A prosthetic thumb is set by hand: its root swings 68° about a 4 mm pin in the palm. The datum is where that pin leaves a 2 mm steel plate; bearings count from the opposed thumb's heading toward the little finger.
The plate has 3.1 mm holes at 7.5 mm radius and bearings 91°, 125° and 159°, which must hold the swing against 2 N m. Lifting the root frees it; the recess's roof is 59.3 mm up, and a spring of 5.8 mm diameter presses down from it. The thumb's joint lies 65.5 mm out, rising at 37°. It hangs on a metal tang, 12 × 4 mm, with 3 mm cross pins 41 and 51 mm out, each loaded with about 290 N. The thumb's round knuckle, 8.4 mm in radius and 16 mm wide, turns in the root's end, where a rib on the root, 24° wide and reaching in to 6.6 mm from the joint, ends the bend in the knuckle's notch. The thumb's silicone skin, 1.2 mm thick and 22.2 × 19.8 mm outside, tucks into the same end from 54.3 mm out. A rib in the recess, beyond 9.2 mm radius, 22 to 30 mm up at 100° to 118°, ends the swing. The recess will be cut to suit the root, but a finger spring's housing stands in it from 44 mm up, beyond 11 mm radius at 83° to 119°. 300 a year.

The shape is a rounded body that swells at its root, with crossing bores and a hollow inside, so I print it in PA12 powder. A wall of some 2.4 mm round the hollow, 1.6 mm where the flanks are cut flat, saves weight; the tang's socket opens into it and lets the powder out.

The pin runs in two pressed bronze bushes, 6 mm long, at the foot and from 39 mm up, so sideways loads have a long base. A 3 mm steel spur reaches 1.8 mm into the plate. The roof allows 2.3 mm of lift, which clears it. 2 N m puts 267 N on the spur; its 14 mm seat keeps the nylon at its mouth to about 28 MPa, against a yield near 48 MPa.

The body is solid round the cross pins, where 290 N on some 15 mm of pin is about 6 MPa. The underside bears only on a 10 mm ring at the pivot. A notch gives the recess's rib its 68° of travel.

The part in FreeCAD (millimetres):

```python
"""Thumb base."""

import FreeCAD as App
import Part
from FreeCAD import Vector
from math import copysign, cos, pi, radians, sin, sqrt, tan

LEAD_IN = 0.3
SKIN = 1.2
FULLNESS = 2.7
STRETCH = 0.15
PIN_D = 3
TIGHT = 0.05
THUMB_SWING = 68
THUMB_LIFT = 2.3
THUMB_RISE, THUMB_SEAM, THUMB_KNEE, THUMB_TUCK = 37, 58.5, 65.5, 4.2
BASE_ROWS = [(-10.9, -6.8, -3.8, 3, 52, 28, 2.6, 2.6, 6.1, 3), (-10.5, -8.4, -0.8, 1, 55, 28, 4.5, 4, 5.9, 3.7), (-9.4, -9.9, 3.4, 0, 56.8, 28, 8, 5, 4.7, 4.7),
             (-7.6, -10.9, 7.2, 0, 57.2, 27, 8, 5.5, 3, 5.4), (-4, -11.2, 10.2, 0, 57.3, 26, 8, 4.6, 1.2, 5.3), (0, -11.3, 11, 0, 57.2, 24, 8, 3.6, 0, 4.4),
             (6, -11.5, 11.3, 0, 56, 21, 7, 2.5, 0, 2.5), (12, -11.9, 11.9, 0, 50.5, 19, 5.5, 2, 0, 0.7), (17, -12.1, 12.1, 0, 46, 19, 3.7, 1.9, 0, 0),
             (24, -12.2, 12.2, 2.9, 43.5, 21, 2.9, 2.1, 0, 0), (32, -12.2, 12.2, 8.4, 43.6, 25, 2.7, 2.5, 0, 0),
             (40, -12.2, 12.2, 14.2, 46.5, 30.2, 2.7, 2.7, 0, 0), (57, -12.2, 12.2, 27, 59, 43, 2.7, 2.7, 0, 0)]
FLAT_RUN_OUT = (15, 25, 20)  # on the index side the flat curves out into the root: from x, at this angle, with this radius
BASE_FLAT, SEAM_STEP = 11.4, (2, 8)  # half the width over the flats on its flanks; there the seam steps back: depth, half width
BASE_TOP = 57
ROOT_ROOM = [(-3, 11.7, 2.8, 1, 9.6), (50, 10.2, 9.7, 5.8, 10), (BASE_TOP + THUMB_LIFT, 10.2, 9.7, 5.8, 9.4)]
ROOT_REBATE = (100, 188, 10.6, 41)
SWING_RIB, SWING_RIB_R, SWING_RIB_Z = (100, 118), 9.2, (22, 30)  # it ends the swing over the outer holes of the steel plate
THUMB_MOUTH = (11.1, 9.9)  # half depth and half width of the skin where it leaves the base
THUMB_BUSH_D = 6
THUMB_BUSH_L = 6
UPPER_BUSH_Z = 39
SPUR_D = 3
SPUR_DEPTH = 14.2
SPUR_R = 7.5
SPUR_AT = 159
BASE_WALL = 2.4
BASE_HOLLOW = (6, 37)
KNUCKLE_R = 8.4
KNUCKLE_HALF = 8
SECTOR_T = 4
SECTOR_PLAY = 0.15
TANG_W = 12
TANG_PINS = (41, 51)
TANG_PIN_L = 20
STOP_R = 6.6
STOP_HALF = 12
UNDER_SKIN = SKIN - STRETCH
UP, DOWN = Vector(0, 0, 1), Vector(0, 0, -1)


def polar(r, angle, centre=(0, 0)):
    return centre[0] + r * cos(radians(angle)), centre[1] + r * sin(radians(angle))


def on_base(along, across=0):
    """A point of the thumb's side view, along its base and across it toward the pad."""
    return polar(across, THUMB_RISE + 90, polar(along, THUMB_RISE))


def side(point, y=0):
    return Vector(point[0], y, point[1])


def plan(point, z=0):
    return Vector(point[0], point[1], z)


KNEE = on_base(THUMB_KNEE)


def outline(corners, view=plan):
    """A polygon of (x, y) or (x, y, corner radius)."""
    points = [view(c) for c in corners]
    count = len(points)
    starts, ends, edges = list(points), list(points), []
    for i, corner in enumerate(corners):
        if len(corner) > 2:
            r, p = corner[2], points[i]
            u = (points[i - 1] - p).normalize()
            v = (points[(i + 1) % count] - p).normalize()
            half = u.getAngle(v) / 2
            starts[i], ends[i] = p + u * (r / tan(half)), p + v * (r / tan(half))
            middle = p + (u + v).normalize() * (r / sin(half) - r)
            edges.append((i, Part.Arc(starts[i], middle, ends[i]).toShape()))
    arcs = dict(edges)
    edges = []
    for i in range(count):
        if i in arcs:
            edges.append(arcs[i])
        edges.append(Part.LineSegment(ends[i], starts[(i + 1) % count]).toShape())
    return Part.Face(Part.Wire(edges))


def slab(face, half):
    """A face of the side view, extruded to both sides."""
    return face.translated(Vector(0, -half, 0)).extrude(Vector(0, 2 * half, 0))


def running(steps):
    marks = [0]
    for step in steps:
        marks.append(marks[-1] + step)
    return marks


def span(marks, run):
    """The index of the step in which run lies."""
    return max(i for i in range(len(marks) - 1) if marks[i] <= run)


def even(rows, count, sizes):
    """Rows at even steps of their first sizes, on curves that pass through the given ones and never overshoot them."""
    steps = [sqrt(sum((u - v) ** 2 for u, v in zip(a[:sizes], b[:sizes]))) for a, b in zip(rows, rows[1:])]
    rates = [[(v - u) / h for u, v in zip(a, b)] for a, b, h in zip(rows, rows[1:], steps)]
    slopes = [rates[0], *([2 * p * q / (p + q) if p * q > 0 else 0 for p, q in zip(a, b)] for a, b in zip(rates, rates[1:])), rates[-1]]
    marks, out = running(steps), []
    for i in range(count):
        run = i * marks[-1] / (count - 1)
        k = span(marks, run)
        t, h = (run - marks[k]) / steps[k], steps[k]
        out.append([(1 + 2 * t) * (1 - t) ** 2 * a + t * (1 - t) ** 2 * h * p + t * t * (3 - 2 * t) * b + t * t * (t - 1) * h * q
                    for a, b, p, q in zip(rows[k], rows[k + 1], slopes[k], slopes[k + 1])])
    return out


def spaced(points, count):
    """count + 1 points at even distances along a fine polyline."""
    run = running([(b - a).Length for a, b in zip(points, points[1:])])
    out = [points[0]]
    for k in range(1, count):
        s = run[-1] * k / count
        i = span(run, s)
        out.append(points[i] + (points[i + 1] - points[i]) * ((s - run[i]) / (run[i + 1] - run[i])))
    return out + [points[-1]]


def spline(points, leads):
    """A cubic B-spline through points at the parameters 0, 1, 2..., with the given derivatives at its ends."""
    n = len(points) - 1
    factors, slopes = [0], [leads[0]]
    for i in range(1, n):
        factors.append(1 / (4 - factors[-1]))
        slopes.append(((points[i + 1] - points[i - 1]) * 3 - slopes[-1]) * factors[-1])
    slopes.append(leads[1])
    for i in range(n - 1, 0, -1):
        slopes[i] = slopes[i] - slopes[i + 1] * factors[i]
    poles = [points[0], points[0] + slopes[0] * (1 / 3)]
    for i in range(1, n):
        poles.append(points[i] * 2 - points[i + 1] + (slopes[i] * 2 + slopes[i + 1]) * (1 / 3))
    poles += [points[n] - slopes[n] * (1 / 3), points[n]]
    curve = Part.BSplineCurve()
    curve.buildFromPolesMultsKnots(poles, [4] + [1] * (n - 1) + [4], [float(k) for k in range(n + 1)], False, 3)
    return curve


def closed(halves):
    """A section from two (points, directions at their ends); a third edge keeps a loft from turning it over."""
    a, b = (spline(points, leads) for points, leads in halves)
    cut = b.parameterAtDistance(0.3 * b.length(), b.FirstParameter)
    return Part.Wire([a.toShape(), b.toShape(b.FirstParameter, cut), b.toShape(cut, b.LastParameter)])


def oval(centre, across, halves, count=12, drawn=Vector):
    """A section of two halves (reach, fullness): fullness 2 is an ellipse, 6 nearly square. drawn moves each of its points."""
    turns, sides = [k * pi / 120 for k in range(121)], []
    for way, (reach, n) in zip((1, -1), halves):
        points = spaced([centre + across * (way * copysign(abs(cos(t)) ** (2 / n), cos(t))) + reach * round(sin(t), 9) ** (2 / n) for t in turns], count)
        lead, first, last = Vector(reach).normalize() * (points[1] - points[0]).Length, points[0], points[-1]
        sides.append(([drawn(point) for point in points], [drawn(first + lead) - drawn(first), drawn(last) - drawn(last + lead)]))
    return closed(sides)


def loft(sections, ruled=False):
    return Part.makeLoft(sections, True, ruled, False, 8)


def limb_section(x0, z0, x1, z1, half):
    reach = Vector(x1 - x0, 0, z1 - z0) * 0.5
    return oval(Vector(x0, 0, z0) + reach, Vector(0, half, 0), [(reach * -1, FULLNESS), (reach, FULLNESS)], 8)


def seat(d, depth, mouth, way, lead=LEAD_IN):
    """A bore from its mouth, with its lead-in."""
    return Part.makeCylinder(d / 2, depth, mouth, way).fuse(Part.makeCone(d / 2 + lead, d / 2, lead, mouth, way))


def sector(a0, a1, inner, z, height):
    """Part of a ring about the thumb's pivot, reaching out into the wall of its recess."""
    foot = Vector(0, 0, z)
    ring = Part.makeCylinder(sum(ROOT_ROOM[1][1:3]), height, foot).cut(Part.makeCylinder(inner, height, foot))
    part = outline([(0, 0), *[polar(25, a0 + (a1 - a0) * k / 3) for k in range(4)]])
    return ring.common(part.translated(foot).extrude(Vector(0, 0, height)))


def mouth_row(along, inset=0):
    depth, half = THUMB_MOUTH
    return (*on_base(along, depth - inset), *on_base(along, inset - depth), half - inset)


def wedge(a0, a1, r=20):
    """A sector about the thumb's knee, its angles counted from the line of the base."""
    return outline([KNEE, *[polar(r, THUMB_RISE + a0 + (a1 - a0) * k / 3, KNEE) for k in range(4)]], side)


def base_section(x, y0, y1, z0, z1, widest, below, above, reach, swell, wall):
    def drawn(point):
        share = point.z / BASE_TOP
        return point - Vector(reach * share, swell * share * (y1 - point.y) / (y1 - y0), 0)

    halves = [(Vector(0, 0, z0 + 1.3 * wall - widest), below), (Vector(0, 0, z1 - 1.3 * wall - widest), above)]
    return oval(Vector(x, (y0 + y1) / 2, widest), Vector(0, (y1 - y0) / 2 - wall, 0), halves, drawn=drawn)


def base_sections(rows, count, wall=0):
    return [base_section(*row, wall) for row in even(rows, count, 3)]


def tang_sketch(start, play=0):
    half = TANG_W / 2 + play
    return outline([(*on_base(start, -half), 1.5), on_base(THUMB_KNEE, -half), on_base(THUMB_KNEE, half), (*on_base(start, half), 1.5)], side)


step, jog = THUMB_SEAM - SEAM_STEP[0], SEAM_STEP[1]
seam = [(-20, -30), (THUMB_SEAM, -30), (THUMB_SEAM, -jog - 1), (step, -jog), (step, jog), (THUMB_SEAM, jog + 1), (THUMB_SEAM, 70), (-20, 70)]
corner, angle, radius = FLAT_RUN_OUT
flats = [(70, -BASE_FLAT), (70, BASE_FLAT), (-30, BASE_FLAT), polar(50, 180 + angle, (corner, -BASE_FLAT)), (corner, -BASE_FLAT, radius)]

hollow = loft(base_sections(BASE_ROWS[BASE_HOLLOW[0]:-1], 10, BASE_WALL))
hollow = hollow.cut(Part.makeCylinder(80, 80, side(on_base(BASE_HOLLOW[1])), side(on_base(1))))

base = loft(base_sections(BASE_ROWS, 36))
base = base.common(slab(outline([on_base(along, across) for along, across in seam], side), 30))
base = base.common(outline(flats).translated(Vector(0, 0, 0.2)).extrude(Vector(0, 0, BASE_TOP - 0.2)))
base = base.fuse(Part.makeCylinder(THUMB_BUSH_D / 2 + 2, 1))  # the face that it stands on, and the boss round its spur
spur = plan(polar(SPUR_R, SPUR_AT), 0.2)
base = base.fuse(Part.makeCylinder(SPUR_D, SPUR_DEPTH, spur))
base = base.cut(hollow)

# the mouth for the skin, the nose inside it, and on the nose the rib that ends the bend
base = base.cut(loft([limb_section(*mouth_row(s, -0.05)) for s in (THUMB_SEAM - THUMB_TUCK, THUMB_SEAM + 1)], ruled=True))
base = base.fuse(loft([limb_section(*mouth_row(s, UNDER_SKIN)) for s in (THUMB_SEAM - THUMB_TUCK - 1, THUMB_SEAM)], ruled=True))
base = base.cut(Part.makeCylinder(KNUCKLE_R + 0.3, 2 * THUMB_MOUTH[1], side(KNEE, -THUMB_MOUTH[1]), Vector(0, 1, 0)))
stop = slab(wedge(180 - STOP_HALF, 180 + STOP_HALF, 10), KNUCKLE_HALF - 2)
stop = stop.cut(Part.makeCylinder(STOP_R, 2 * KNUCKLE_HALF, side(KNEE, -KNUCKLE_HALF), Vector(0, 1, 0)))
base = base.fuse(stop)

# the socket for the metal tang, through which the powder leaves the hollow, and its two pins
base = base.cut(slab(tang_sketch(BASE_HOLLOW[1] - 3, 0.3), SECTOR_T / 2 + SECTOR_PLAY))
for along in TANG_PINS:
    base = base.cut(seat(PIN_D - TIGHT, TANG_PIN_L, side(on_base(along), BASE_FLAT), Vector(0, -1, 0)))
base = base.cut(Part.makeCylinder(THUMB_BUSH_D / 2 - 0.5, BASE_TOP))
upper = Vector(0, 0, UPPER_BUSH_Z + THUMB_BUSH_L)
base = base.cut(seat(THUMB_BUSH_D, THUMB_BUSH_L, Vector(0, 0, 0), UP))
base = base.cut(seat(THUMB_BUSH_D, THUMB_BUSH_L, upper, DOWN))
base = base.cut(Part.makeCylinder(THUMB_BUSH_D / 2 + LEAD_IN, 20, upper))
base = base.cut(seat(SPUR_D - TIGHT, SPUR_DEPTH - 0.2, spur, UP))

# the notch in which the recess's rib travels, and the rebate that clears the spring's housing
low = SWING_RIB_Z[0] - THUMB_LIFT - 0.4
base = base.cut(sector(SWING_RIB[0] - 0.3, SWING_RIB[1] + THUMB_SWING + 0.3, SWING_RIB_R - 0.4, low, SWING_RIB_Z[1] + 0.4 - low))
base = base.cut(sector(*ROOT_REBATE, 20))

result = base.removeSplitter()
Part.show(result)
```
